This compound gear drives the output wheel of a small servo and shares the train's highest tooth load with it. Heights are from the top of the gear below, which turns on the same pin at another speed.
- Free on a fixed 1.2 mm pin
- Driven by 8 teeth, module 0.4, 20°, shift +0.5, 8 mm away, from 4.05 to 6.85 mm
- Drives 24 teeth, module 0.6, 22.5°, shift −0.18, 10 mm away on the other side, from 0.25 to 4.05 mm; above them a shaft collar 6.4 mm across
- The gear below ends in teeth 3.8 mm across
- A cover boss, 3.0 mm across, comes down round the pin to 6.25 mm, and a like one round the driver's pin to 6.95 mm; the seat of the output shaft's bearing, 12 mm across, comes down to 7.1 mm; elsewhere the ceiling is at 7.8 mm
- Ratios 3.875 in and 2.67 out
- 0.112 N m at stall, 128 rpm free, greased
- 60,000 a year

At the small pinion 0.112 N m becomes 0.112 / 0.00273 = 41 N. That calls for PA6-GF30 rather than a softer gear plastic, and for 9 large teeth of module 0.6. The pinion stands 4.2 mm high, so it covers the output wheel's whole face.

The 31-tooth wheel sits on top and passes 0.4 mm above the output wheel. Its tips reach 6.6 mm, just short of the shaft collar at 6.8 mm. Its face is 2.4 mm.

The cover's boss comes lower than the wheel's top, so the wheel is dished by 0.7 mm round the pin. The bore still runs 6 mm, which keeps the gear upright.

A collar 2.4 mm across and 0.15 mm high takes the thrust on the gear below, inside its tooth roots, so the two sets of teeth never rub. Three shallow wells near the hub hold the gate scars under the top face.

CAD program (CadQuery, mm):

```python
"""Third gear. z = 0 is the underside of its pinion's teeth, 0.25 mm above the top of the gear below, which is the train's first."""

import math
import cadquery as cq

DECK_FLOOR = 18.3  # the floor under the gears, from the underside of the servo's case
INSIDE_R = 0.25
CLEAR = 0.2
MODULES = (0.3, 0.3, 0.4, 0.6)
TEETH = ((8, 42), (10, 43), (8, 31), (9, 24))  # pinion and wheel of each stage
FACES = (0.8, 1.3, 2.4, 3.8)  # of the wheels, all of it in mesh
MOTOR_CENTRES, PIN_CENTRES, OUTPUT_CENTRES = 7.5, 8, 10  # each from the centre pin
CENTRES = (MOTOR_CENTRES, PIN_CENTRES, PIN_CENTRES, OUTPUT_CENTRES)
PRESSURE_ANGLES = (20, 20, 20, 22.5)
SHIFTS = (0.5, 0.4, 0.5, 0.35)  # the pinions' profile shift in modules
ADDENDA = ((0.85, 1), (0.95, 1), (0.85, 1), (0.95, 0.95))  # in modules, cut back for tip lands of 0.3 module
FLANK_DEPTH = 0.75  # in modules under the shifted pitch circle, where the round root begins
BACKLASHES = (0.04, 0.04, 0.03, 0.025)
GEAR_GAP = 0.4
SEAT_PLAY = 0.05  # under the first gear
GEAR1_Z = DECK_FLOOR + CLEAR + SEAT_PLAY  # the undersides of the teeth
GEAR2_Z = GEAR1_Z + FACES[0] + GEAR_GAP
GEAR3_Z = GEAR2_Z + FACES[1] + GEAR_GAP
GEAR3_WHEEL_Z = GEAR3_Z + FACES[3] + GEAR_GAP
GEAR3_DISH, GEAR3_RIM_R, THRUST_D, THRUST_H = 0.7, 2.1, 2.4, 0.15
GATES, GATE_RS = 3, (2.2, 4.6, 3.1)  # pin gates in a ring on the first, second and third gear
GATE_WELL_D, GATE_WELL = 1.3, 0.12  # wells keep their scars under a face that passes another piece
PIN_D = 1.2
PIN_PLAY = 0.03
BORE_BREAK = 0.1
GEAR_BORE = PIN_D + PIN_PLAY


def polar(r, degrees):
    return r * math.cos(math.radians(degrees)), r * math.sin(math.radians(degrees))


def involute(angle):
    return math.tan(angle) - angle


def teeth(stage, count, shift, addendum, phase):
    """An involute outline with fully round roots and a tooth at phase degrees; each gear gives half of the backlash."""
    module, alpha = MODULES[stage], math.radians(PRESSURE_ANGLES[stage])
    pitch_r = module * count / 2
    base_r, form_r, tip_r = pitch_r * math.cos(alpha), pitch_r + module * (shift - FLANK_DEPTH), pitch_r + module * (shift + addendum)
    thickness = module * (math.pi / 2 + 2 * shift * math.tan(alpha)) - BACKLASHES[stage] / 2

    def half(r):
        return math.degrees(thickness / (2 * pitch_r) + involute(alpha) - involute(math.acos(min(base_r / r, 1))))

    radii = [form_r + (tip_r - form_r) * k / 6 for k in range(7)]
    step = 360 / count
    outline = cq.Workplane("XY")
    for k in range(count):
        middle = phase + k * step
        outline = (
            outline.spline([polar(r, middle - half(r)) for r in radii])
            .threePointArc(polar(tip_r, middle), polar(tip_r, middle + half(tip_r)))
            .spline([polar(r, middle + half(r)) for r in reversed(radii)])
            .tangentArcPoint(polar(form_r, middle + step - half(form_r)), relative=False)
        )
    return outline.close()


def toward_wheel(stage):
    """The way from a stage's pinion to its wheel, in degrees: the second stage runs back toward the motor."""
    return 180 if stage == 1 else 0


def pinion_of(stage):
    return teeth(stage, TEETH[stage][0], SHIFTS[stage], ADDENDA[stage][0], toward_wheel(stage))


def wheel_of(stage):
    """The wheel has a gap toward its pinion; its shift takes up what the centre distance and the pinion leave."""
    count, both, alpha = TEETH[stage][1], sum(TEETH[stage]), math.radians(PRESSURE_ANGLES[stage])
    working = math.acos(MODULES[stage] * both / 2 * math.cos(alpha) / CENTRES[stage])
    shift = both * (involute(working) - involute(alpha)) / (2 * math.tan(alpha)) - SHIFTS[stage]
    return teeth(stage, count, shift, ADDENDA[stage][1], toward_wheel(stage) + 180 + 180 / count)


wheel_z, face = GEAR3_WHEEL_Z - GEAR3_Z, FACES[2]
top = wheel_z + face

dish = (
    cq.Workplane(obj=cq.Solid.makeCone(GEAR3_RIM_R - 0.1, GEAR3_RIM_R, GEAR3_DISH))
    .faces("<Z")
    .edges()
    .fillet(INSIDE_R)
    .translate((0, 0, top - GEAR3_DISH))
)
wells = (
    cq.Workplane("XY", origin=(0, 0, top))
    .polarArray(GATE_RS[2], 0, 360, GATES)
    .circle(GATE_WELL_D / 2)
    .extrude(-GATE_WELL)
)
# A thrust collar keeps its teeth off those of the first gear
collar = cq.Workplane("XY").circle(THRUST_D / 2).extrude(-THRUST_H)

# pinion down, dished wheel on top
gear = (
    pinion_of(3)
    .extrude(wheel_z)
    .union(wheel_of(2).extrude(face).translate((0, 0, wheel_z)))
    .cut(dish)
    .cut(wells)
    .union(collar)
)
gear = gear.faces("<Z").workplane(origin=(0, 0, 0)).hole(GEAR_BORE)
gear = gear.faces("<Z").edges(cq.selectors.RadiusNthSelector(0)).chamfer(2 * BORE_BREAK)

result = gear
```
